- Joins two drives of a robot arm at right angles: it carries one and is turned by the other.
- Datum: the carried drive's axis is z, its output face z = 0, its body toward +z (mm).
- Carried drive: nose 38.96 across from z 1 to 16, then a 47 square flange, then a 47 round body to z 64. M2.5 x 16 screws enter from the nose side at (20, 14), (−14, 20), (−20, −14), (14, −20); 5 must engage in the flange.
- Turning drive: axis along y at z = 32, output face at y = 32. Six M3 on a 20 circle, the first toward +x; a 10 centring recess, 2.3 deep; a 3 dowel at x 8.7, z 27, standing out 2.5. Screws M3 x 10, heads 3 high, 5 engaged.
- The next link turns just below z = 0.
- In one place a lead clip's M4 screw enters the side at (−23.5, 26, 11), 6.6 deep.
- Peak moment 11 N m about y. 300 a year.

Two precise seats at right angles have to stay true to each other, so the bracket is milled from one block of aluminium 6061-T6. Bent sheet would give neither the deep bore for the nose nor a true angle.

The seat plate is 15 mm thick, as long as the nose, and its 39 mm bore has a lead-in at both ends. Four counterbores, 4 mm deep, let the M2.5 x 16 screws reach 5 mm into the flange.

The leg is 8 mm thick and stands 0.5 mm clear of the carried drive. Its M3 heads must not use up that gap, so they sit in 3 mm counterbores, flush with the inner face, over 5 mm of metal. A 9.96 mm boss and a 3.02 mm hole locate the turning drive.

The leg's end is rounded about the turning axis, and the outer heel to 6 mm. All brackets get the M4 hole, which keeps them one part. Two engraved lines mark zero.

CAD program (FreeCAD, mm):

```python
"""Angle bracket. Carries one module by its flange, and is driven by the one before at right angles to it."""

import math
import FreeCAD as App
import Part
from FreeCAD import Vector

CROSS = 32  # from the point where two axes meet to each of their output faces
BODY = 47  # body, cap, square flange, brackets and tubes
CORNER = 4.5
NOSE = 39
Z_NOSE = 1
Z_FLANGE = 16
PLAY = 0.04  # comes off the pilots between modules and links
LEAD_IN = 0.3
MOUNT_SCREW = (20, 14)
MOUNT_SINK = 4
OUTPUT_PCD = 20
DOWEL_D = 3
DOWEL_ANGLE = 30
DOWEL_FREE = DOWEL_D + 0.02
PILOT_D, PILOT_H = 10, 2
OUTPUT_WALL = 5  # of the link, under the screws' heads
SEAT_T, SEAT_LEAD = Z_FLANGE - Z_NOSE, 0.5  # every plate that a nose passes through
LEG_T, HEEL_R = 8, 6
MARK = 0.25
CLIP_SEAT = Vector(-BODY / 2, 26, 11)  # on the angle bracket's side
CLIP_TAP = (4, 8, 10)
CLEAR = {1.6: 1.8, 2: 2.4, 2.5: 2.9, 3: 3.4, 4: 4.5, 5: 5.5}  # clearance holes
SINK = {1.6: 3.3, 2.5: 4.8, 3: 6, 5: 9}  # counterbores
PITCH = {1.6: 0.35, 2: 0.4, 2.5: 0.45, 3: 0.5, 4: 0.7, 5: 0.8, 6: 1}


def polar(r, angles):
    return [(r * math.cos(math.radians(a)), r * math.sin(math.radians(a))) for a in angles]


def pinwheel(x, y):
    return [(x, y), (-y, x), (-x, -y), (y, -x)]


SIX = range(0, 360, 60)
OUTPUT_HOLES = polar(OUTPUT_PCD / 2, SIX)
DOWEL_AT = polar(OUTPUT_PCD / 2, [DOWEL_ANGLE])
MOUNT_HOLES = pinwheel(*MOUNT_SCREW)


def tapped(place, inward, d, depth, drilled):
    """The room of a blind tapped hole."""
    r = (d - PITCH[d]) / 2
    thread = Part.makeCylinder(d / 2, depth, place, inward)
    drill = Part.makeCylinder(r, drilled, place, inward)
    point = Part.makeCone(r, 0, 0.6 * r, place + inward * drilled, inward)
    return thread.fuse([drill, point])


def mark(start, end, outward):
    """The room of an engraved zero mark."""
    run = end - start
    aside = run.cross(outward).normalize()
    corners = [start + outward * x + aside * y for x, y in ((-MARK, 0), (MARK, 2 * MARK), (MARK, -2 * MARK))]
    return Part.Face(Part.makePolygon(corners + corners[:1])).extrude(run)


def module_seat():
    """The room that a link leaves for a module's nose and its four mounting screws."""
    r = NOSE / 2
    nose = Part.makeCylinder(r, SEAT_T - 2 * SEAT_LEAD, Vector(0, 0, Z_NOSE + SEAT_LEAD))
    tools = [nose.fuse([
        Part.makeCone(r + SEAT_LEAD, r, SEAT_LEAD, Vector(0, 0, Z_NOSE)),
        Part.makeCone(r, r + SEAT_LEAD, SEAT_LEAD, Vector(0, 0, Z_FLANGE - SEAT_LEAD)),
    ])]
    for x, y in MOUNT_HOLES:
        tools.append(Part.makeCylinder(CLEAR[2.5] / 2, SEAT_T, Vector(x, y, Z_NOSE)))
        tools.append(Part.makeCylinder(SINK[2.5] / 2, MOUNT_SINK, Vector(x, y, Z_NOSE)))
    return tools


def output_holes(wall):
    """Six screw holes and the dowel's hole through a link's wall, which lies under z = 0."""
    tools = []
    for x, y in OUTPUT_HOLES:
        tools.append(Part.makeCylinder(CLEAR[3] / 2, wall, Vector(x, y, -wall)))
        if wall > OUTPUT_WALL:
            tools.append(Part.makeCylinder(SINK[3] / 2, wall - OUTPUT_WALL, Vector(x, y, -wall)))
    for x, y in DOWEL_AT:
        tools.append(Part.makeCylinder(DOWEL_FREE / 2, wall, Vector(x, y, -wall)))
    return tools


def pilot():
    r = (PILOT_D - PLAY) / 2
    boss = Part.makeCylinder(r, PILOT_H - LEAD_IN)
    return boss.fuse(Part.makeCone(r, r - LEAD_IN, LEAD_IN, Vector(0, 0, PILOT_H - LEAD_IN)))


# where the joint before drives a bracket
LEG = App.Placement(Vector(0, CROSS, CROSS), App.Rotation(Vector(1, 0, 0), -90)).toMatrix()

half = BODY / 2
plate = Part.makeBox(BODY, half + CROSS, SEAT_T, Vector(-half, -half, Z_NOSE))
corners = [
    e for e in plate.Edges
    if abs(e.CenterOfMass.x) > half - 0.01 and e.CenterOfMass.y < -half + 0.01
]
plate = plate.makeFillet(CORNER, corners)

sides = Part.makePolygon([
    Vector(half, 0, 0),
    Vector(half, CROSS - Z_NOSE, 0),
    Vector(-half, CROSS - Z_NOSE, 0),
    Vector(-half, 0, 0),
])
end = Part.Arc(Vector(-half, 0, 0), Vector(0, -half, 0), Vector(half, 0, 0)).toShape()
leg = Part.Face(Part.Wire(sides.Edges + [end])).extrude(Vector(0, 0, -LEG_T))

part = plate.fuse(leg.transformed(LEG)).removeSplitter()
heel = [e for e in part.Edges if e.CenterOfMass.distanceToPoint(Vector(0, CROSS, Z_NOSE)) < 0.01]
part = part.makeFillet(HEEL_R, heel)

part = part.cut(module_seat())
part = part.fuse(pilot().transformed(LEG)).removeSplitter()
part = part.cut([tool.transformed(LEG) for tool in output_holes(LEG_T)])
part = part.cut(tapped(CLIP_SEAT, Vector(1, 0, 0), *CLIP_TAP))  # for the supply lead's clip
part = part.cut([
    mark(Vector(half, 0, Z_NOSE), Vector(half, 0, Z_FLANGE), Vector(1, 0, 0)),
    mark(Vector(0, -half, Z_NOSE), Vector(0, -half, Z_FLANGE), Vector(0, -1, 0)),
])

result = part.removeSplitter()
Part.show(result)
```
